This is the lower half of the case of a motion tracker with a 2.4 GHz radio, worn on a forearm strap. Datum: centre of the strap side, z outward, y to the elbow.

- Board: 26.6 x 43 x 0.8 mm, underside at z 6.5, holes at (9.5, -18.4) and (-9.5, 18.4). Its USB socket is on the +x edge at y 2.5, with legs 1.1 mm below the board.
- Cell: pouch of 20 x 25 x 4 mm, under the board. It needs 1 mm to swell and must stay clear of the legs.
- Cover: 30 x 47 outside, walls 1.2, lower edge at z 3.3. At x -15, y 10 it has a notch 5.6 long and 1.4 high.
- M2 x 5 screws come from the strap side into 3 mm inserts that begin at z 7.3.
- Hook tape, 24 x 31 mm, is glued to the middle of the strap side.

The unit weighs about 16 g. Quantity: 20 a year.

PA12 lets the tracker's radio through, and powder printing makes the thin lip and deep bosses without a tool.

The base is 30 x 47 mm with a 1.2 floor and a rim at z 3. A lip, 0.8 thick and 1.4 high, centres the cover with 0.3 play. A 5 mm tab on the rim fits the notch, so the cover goes on only one way round.

The cell is glued to the floor against the lip at -x. It then ends at x 7.3, away from the socket's legs, and has 1.3 mm above it to swell.

Two 6.2 mm bosses carry the board at the screws, and two 2.5 mm posts its other corners. The screw heads sink 5.3 mm into the bosses, so the strap side stays flat. The 1.2 left under each head, 0.8 of board and 3 of insert use the screw's 5 mm exactly.

The part in CadQuery (millimetres):

```python
"""Tracker base."""

import cadquery as cq

BOSS_D = 6.2
BOSS_FLOOR = 1.2
HEAD_ROOM = 4.6
M2_CLEAR = 2.4
TRACKER = (30, 47, 13)
TRACKER_CORNER = 4
TRACKER_WALL = 1.2
TRACKER_SEAM_Z, TRACKER_SEAM, TRACKER_LIP = 3, 0.3, (0.8, 1.4)
TRACKER_BOARD_Z = 6.5
TRACKER_KEY = (5, 10)  # length and y of a tab that lets the cover on one way round only
TRACKER_SCREWS, POST_D = [(9.5, -18.4), (-9.5, 18.4)], 2.5


def tracker_outline(inset=0.0):
    return (
        cq.Sketch()
        .rect(TRACKER[0] - 2 * inset, TRACKER[1] - 2 * inset)
        .vertices()
        .fillet(TRACKER_CORNER - inset)
        .reset()
    )


lip, lip_height = TRACKER_LIP
base = (
    cq.Workplane("XY")
    .placeSketch(tracker_outline())
    .extrude(TRACKER_SEAM_Z)
    .faces("<Z")
    .edges()
    .fillet(TRACKER_WALL)
)
base = base.union(
    cq.Workplane("XY", origin=(0, 0, TRACKER_SEAM_Z))
    .placeSketch(tracker_outline(TRACKER_WALL + TRACKER_SEAM))
    .extrude(lip_height)
)
base = base.cut(
    cq.Workplane("XY", origin=(0, 0, TRACKER_WALL))
    .placeSketch(tracker_outline(TRACKER_WALL + TRACKER_SEAM + lip))
    .extrude(TRACKER[2])
)
base = base.union(
    cq.Workplane("XY", origin=(-TRACKER[0] / 2, TRACKER_KEY[1], TRACKER_SEAM_Z))
    .box(TRACKER_WALL + TRACKER_SEAM, TRACKER_KEY[0], lip_height, centered=(False, True, False))
)

floor = cq.Workplane("XY", origin=(0, 0, TRACKER_WALL))
base = base.union(
    floor.pushPoints(TRACKER_SCREWS).circle(BOSS_D / 2).extrude(TRACKER_BOARD_Z - TRACKER_WALL)
)
base = base.union(  # rests under the board's other corners
    floor.pushPoints([(-x, y) for x, y in TRACKER_SCREWS])
    .circle(POST_D / 2)
    .extrude(TRACKER_BOARD_Z - TRACKER_WALL)
)

screws = cq.Workplane("XY").pushPoints(TRACKER_SCREWS)
base = base.cut(screws.circle(HEAD_ROOM / 2).extrude(TRACKER_BOARD_Z - BOSS_FLOOR))
base = base.cut(screws.circle(M2_CLEAR / 2).extrude(TRACKER[2]))

result = base
```
